This part takes torque from a pull-out hand crank to a pinion at the back of a composting toilet. Everything is measured back from the rear face of the crank's front bearing. The crank's 12.7 mm steel rod comes through that bearing, must slide 80 mm inside this part, and drives it by a 4 mm cross pin, which sits at 112.5 mm when stowed and 32.5 mm when drawn. The pinion is bored 19.1 mm and held by a 4 mm cross pin at 632.5 mm. A plain plastic bearing, 19.4 to 19.8 mm in bore, runs from 672.5 to 690.5 mm. A hard pull gives 24.3 N m. The air is damp and carries ammonia. Quantity: 3,000 a year.

A stainless 304 tube, 19 × 3 mm, does all of it: its 13 mm bore guides the rod with 0.3 mm to spare, and its outside fits pinion and bearing without turning. The wall of stock tube may be 10% too thick, which takes 0.6 mm off the bore and stops the rod, and its outside may be 0.13 mm over, too much for the pinion's 19.1 mm. So the tube is ordered drawn to 19 ± 0.05 mm outside and a bore of 13 ± 0.15 mm. It is sawn to 689.5 mm, which leaves 1 mm of play at the front.

Two opposite slots, 4.2 mm wide, let the drive pin slide 80 mm and still turn the tube at any point of the stroke. The wall is set by these slots, which weaken a thin tube badly in torsion. At 24.3 N m the pin presses on each wall with 24.3 / 0.016 = 1,520 N, or 127 MPa over 4 × 3 mm.

The pinion's pin hole is reamed to 3.98 mm so that the pin stays tight.

The part in FreeCAD (millimetres):

```python
"""Shaft, lying along Y. The rear face of the crank's front bearing is at Y = 117.5."""

import FreeCAD as App
import Part
from FreeCAD import Vector

DRUM_REAR = 759
PINION_HUB = 14
TUBE_D = 19
TUBE_WALL = 3
TUBE_Y = (118.5, 808)
PIN_D = 4
PULL = 80
SLOT_Y = 230
PINION_Y = DRUM_REAR - 2
PINION_PIN_Y = PINION_Y - PINION_HUB / 2

X = Vector(1, 0, 0)
Y = Vector(0, 1, 0)

start = Vector(0, TUBE_Y[0], 0)
length = TUBE_Y[1] - TUBE_Y[0]
tube = Part.makeCylinder(TUBE_D / 2, length, start, Y).cut(
    Part.makeCylinder(TUBE_D / 2 - TUBE_WALL, length, start, Y)
)

# the crank's pin drives it, and slides in these slots
r = (PIN_D + 0.2) / 2
y_mid = SLOT_Y - PULL / 2
y0 = y_mid - (PULL + PIN_D) / 2
y1 = y_mid + (PULL + PIN_D) / 2
a = Vector(-TUBE_D, y0 + r, -r)
b = Vector(-TUBE_D, y1 - r, -r)
c = Vector(-TUBE_D, y1 - r, r)
d = Vector(-TUBE_D, y0 + r, r)
outline = Part.Wire([
    Part.LineSegment(a, b).toShape(),
    Part.Arc(b, Vector(-TUBE_D, y1, 0), c).toShape(),
    Part.LineSegment(c, d).toShape(),
    Part.Arc(d, Vector(-TUBE_D, y0, 0), a).toShape(),
])
slots = Part.Face(outline).extrude(X * (2 * TUBE_D))

pin_hole = Part.makeCylinder(
    (PIN_D - 0.02) / 2, 2 * TUBE_D, Vector(-TUBE_D, PINION_PIN_Y, 0), X
)

result = tube.cut(slots).cut(pin_hole)
Part.show(result)
```
